- Trim that lines the round pocket in which a finger dial turns, and hides the pocket's edge.
- Datum: dial axis, z 0 at the level face round the pocket; mm.
- Pocket: 38.9 across at the mouth, narrowing 1° a side, 12 deep, with a flat floor.
- An encoder bush, 7 across, comes up through the floor and ends at z −8. Its nut, 10 across flats and 2 high, clamps this part down.
- The dial is 34.4 across. Its skirt ends at z −5, its hub at z −7, and its top lies at z 2. It must turn freely.
- A printed ring label with a 47.4 bore surrounds the pocket on the level face.
- Fingertip pushes of a few newtons; splashes and 70% ethanol.
- 1,500 pieces a year.

This is a thin cup with a flange, held by the encoder's own nut, so it needs no clips or glue. I mould it in black ABS, which matches a moulded dial and takes a clean edge.

The cup is 38.6 mm across outside and tapers 1 degree like its pocket, with 0.15 mm to spare all round; the taper also serves as draft. With a 1.5 mm wall the mouth is 35.6 mm inside, which leaves about 0.5 mm round the dial: free to turn, but narrow.

The floor is 1.5 mm thick with a 7.2 mm hole for the bush. The nut's top then lies at z −8.5, 1.5 mm under the dial's hub. The bush ends 0.5 mm above the nut, so the nut has its full thread, and the hub clears the bush by 1 mm.

The flange is 47 mm across and 1.5 high. It covers the pocket's edge and fits inside the label with 0.2 mm all round. Its upper edges are rounded, since fingers brush over them.

The part in FreeCAD (millimetres):

```python
"""Bezel."""

from math import radians, tan
import FreeCAD as App
import Part
from FreeCAD import Vector

CUP_D, CUP_DEPTH, CUP_WALL = 38.6, 12, 1.5  # depth and wall
BEZEL_D = 47
BEZEL_H = 1.5
BUSH_D = 7

outside, inside, taper = CUP_D / 2, CUP_D / 2 - CUP_WALL, CUP_DEPTH * tan(radians(1))
floor = CUP_WALL - CUP_DEPTH
points = [(BUSH_D / 2 + 0.1, -CUP_DEPTH), (outside - taper, -CUP_DEPTH), (outside, 0), (BEZEL_D / 2, 0), (BEZEL_D / 2, BEZEL_H),
          (inside, BEZEL_H), (inside - taper, floor), (BUSH_D / 2 + 0.1, floor)]
section = Part.Face(Part.makePolygon([Vector(x, 0, z) for x, z in points + points[:1]]))
bezel = section.revolve(Vector(0, 0, 0), Vector(0, 0, 1), 360)

rims = [e for e in bezel.Edges
        if isinstance(e.Curve, Part.Circle) and abs(e.Curve.Center.z - BEZEL_H) < 1e-4]
bezel = bezel.makeFillet(0.9, rims)
corner = [e for e in bezel.Edges
          if isinstance(e.Curve, Part.Circle) and abs(e.Curve.Center.z - floor) < 1e-4 and e.Curve.Radius > BUSH_D]
bezel = bezel.makeFillet(0.5, corner)

result = bezel
Part.show(result)
```
